800 times a year we need the piece that connects a scissor lift's upper end to the 6 mm aluminium deck of a pallet robot. Two steel side plates, 175 mm long, 8 mm thick and 54 mm apart inside, hold the scissor's pins; their upper edges touch the deck. Take their outer end as the datum. On the centreline, the deck has countersunk M6 holes at 99, 172 and 196 mm, and at 59 mm a 13 mm hole for the M12 screw of a load carrier. The carrier's 40 mm round foot presses there with up to 6 kN, when the load rocks onto two of the four lifts. A 20 mm roller hub travels between the side plates, its axis 23 mm below the deck.

All the load arrives on one 40 mm spot between two side plates, so the piece is a short, thick bridge. I cut it from 12 mm S355 by laser and weld it between the plates, flush with their upper edges.

Twelve millimetres is also all that fits. The roller hub's top passes 13 mm below the deck, which leaves 1 mm.

That is too little for a weld bead underneath where the hub runs, and a bead on top would hold the deck off. Square edges would leave the weld no groove. So both long upper edges have a 5 mm bevel at 45°, milled after the laser cut. Along the side plates the weld fills it and is ground flush. Counting 3 mm of throat over the foot's 40 mm alone, each side's 3 kN then shears the weld at 25 MPa.

Counting only the foot's width less the M12 hole, 28 mm of bar carries 6 kN × 54 mm / 4 = 81 N m. Its section modulus is 28 × 12² / 6 = 672 mm³, so the stress is about 120 MPa.

The bar is 214 mm long. It runs 39 mm past the side plates to reach the deck's last screw. Three M6 threads hold the deck, and one M12 thread holds the carrier with a full diameter of engagement. The welded head is zinc plated.

The model, in FreeCAD:

```python
"""Lift head. y runs outward from the robot's middle: the side plates' outer end, the brief's datum, is at y = 515. The deck's underside is at z = 0."""

import FreeCAD as App
import Part
from FreeCAD import Vector

HEAD_W = 70
HEAD_Y = (301, 515)
CROSS_TUBE_Y = 456
DECK_SCREW_Y = (319, 343, 416)
CHEEK_T = 8
HEAD_T = 12
WELD_BEVEL = 5


def drill(shape, d, depth, *places):
    """Holes into the faces at these places."""
    return shape.cut([Part.makeCylinder(d / 2, depth, place, Vector(0, 0, -1)) for place in places])


BAR_HALF = HEAD_W / 2 - CHEEK_T

bar = Part.makeBox(2 * BAR_HALF, HEAD_Y[1] - HEAD_Y[0], HEAD_T, Vector(-BAR_HALF, HEAD_Y[0], -HEAD_T))
top_sides = [
    e for e in bar.Edges
    if abs(e.CenterOfMass.z) < 1e-6 and abs(abs(e.CenterOfMass.x) - BAR_HALF) < 1e-6
]
bar = bar.makeChamfer(WELD_BEVEL, top_sides)  # grooves for the welds to the side plates, ground flush
bar = drill(bar, 6, HEAD_T, *[Vector(0, y, 0) for y in DECK_SCREW_Y])
bar = drill(bar, 12, HEAD_T, Vector(0, CROSS_TUBE_Y, 0))

result = bar
Part.show(result)
```
